Behind the servo that leans a walking robot, a crank plate holds a link, and the link keeps both legs upright. Design the crank plate.

All positions from the servo's axis, y up:
- A fixed 6 mm pin on the axis is the rear bearing.
- Four hexagon posts from the servo, M3 thread, 5.5 across flats: x ±5, y 34.75 and -14.75.
- The link turns on a pin with M3 thread that stands on the plate at x 0, y 22.
- Legs move on either side, beyond x ±15. Below y -21 they come closer, so stay above that.

The servo stalls at 0.32 N m, and the link takes all of that. Dry indoor use. 1,000 a year.

At stall the link pulls with 0.32 / 0.022 = 14.5 N. The load lies almost in the plane of the plate, where even thin sheet is stiff, so laser-cut 2.5 mm MDF serves.

The shape is a plain upright strip, 17 x 56.5 mm, since all six holes lie on or near one line. The margin of 3.5 mm round the post centres just covers the posts' corners, at 3.2 mm. It also keeps the strip 6.5 mm clear of the legs' space on each side.

The weakest place is the bearing hole, 6.3 mm for a free turn on the 6 mm pin. If the whole 320 N mm acted there, the remaining 10.7 mm of width would be at about 3 MPa, well within MDF's strength.

Posts and link pin have 3.2 mm holes for their M3 screws.

The model, in build123d:

```python
"""Carrier. The crank behind the lean servo, about its axis"""

from build123d import *

T = 2.5  # MDF sheet
RUN = 0.3  # a cut hole over the pin that turns in it
M3_HOLE = 3.2
SPACER_D = 6  # round threaded spacers, M3
SERVO_L = 40
SERVO_AXIS = 10  # output from the nearer end of the case
SERVO_MID = SERVO_AXIS - SERVO_L / 2
FLANGE_PITCH = 49.5
FLANGE_ACROSS = 10
FLANGE_HOLES = [(SERVO_MID + a * FLANGE_PITCH / 2, b * FLANGE_ACROSS / 2) for a in (1, -1) for b in (1, -1)]
CRANK = 22
CARRIER_RIM = 3.5

with BuildPart() as carrier:
    with BuildSketch():
        with Locations((0, -SERVO_MID)):
            RectangleRounded(FLANGE_ACROSS + 2 * CARRIER_RIM, FLANGE_PITCH + 2 * CARRIER_RIM, CARRIER_RIM)
        with Locations((0, CRANK), *[(across, -along) for along, across in FLANGE_HOLES]):
            Circle(M3_HOLE / 2, mode=Mode.SUBTRACT)
        Circle((SPACER_D + RUN) / 2, mode=Mode.SUBTRACT)
    extrude(amount=T)

result = carrier.part
```
